Design the pin that carries a small nylon wheel (bore 4.5 mm, width 6.4 mm) between the two cheeks of a folded steel arm, and that also ties those cheeks together and fixes their spacing. The cheeks are 0.6 mm thick where the pin passes, with 3.5 mm holes and inner faces 6.8 mm apart; outside, each hole lies in a pocket 1 mm deep with a flat floor 5 mm across, and nothing may stand out of it. One cheek is left partly open and is folded shut over the pin's tail once the wheel and pin are in. The wheel turns dry, outdoors, under 18 N and at worst 54 N. Yearly need: 300,000.

A pin with a shoulder at each end does all three jobs without washers or a nut. I cold head it from C10C, which is soft enough to spread at assembly, and zinc plate it.

The journal is 4.3 mm in diameter and 6.8 mm long, so its shoulders set the cheeks' spacing and the wheel can't be pinched. The 3.3 mm tails pass through the holes and are spread to 4.2 mm by a cross punch, 0.7 mm high. The whole pin is then 9.4 mm long and ends 0.3 mm below the surface on each side.

Spreading must not squash the journal. Its area is 14.5 mm² against 13.9 mm² for the spread ends, and upsetting has hardened it, so the tails yield first. Strength is no issue: 54 N shared by two tails of 8.6 mm² is about 3 MPa.

CAD program (CadQuery, mm):

```python
"""Axle."""

import cadquery as cq

SHEET = 0.6
WIDTH = 10
DIMPLE_DEPTH = 1
AXLE_HEAD_D, AXLE_HEAD_H, AXLE_HEAD_R = 4.2, 0.7, 0.3
STAKE_W = 1
STAKE_DEPTH = 0.5
AXLE_D, AXLE_TAIL_D = 4.3, 3.3
GAP = WIDTH - 2 * (SHEET + DIMPLE_DEPTH)

seat = GAP / 2 + SHEET
top = seat + AXLE_HEAD_H

head = (
    cq.Workplane("XY", origin=(0, 0, seat))
    .circle(AXLE_HEAD_D / 2)
    .extrude(AXLE_HEAD_H)
    .faces(">Z")
    .edges()
    .fillet(AXLE_HEAD_R)
)
# Cross left by the punch that spreads the tail
for plane in ("XZ", "YZ"):
    stake = (
        cq.Workplane(plane)
        .polyline([(0, top - STAKE_DEPTH), (STAKE_W / 2, top), (-STAKE_W / 2, top)])
        .close()
        .extrude(AXLE_HEAD_D, both=True)
    )
    head = head.cut(stake)

axle = (
    cq.Workplane("XY")
    .cylinder(2 * seat, AXLE_TAIL_D / 2)
    .union(head)
    .union(head.mirror("XY"))
    .union(cq.Workplane("XY").cylinder(GAP, AXLE_D / 2))
)

result = axle
```
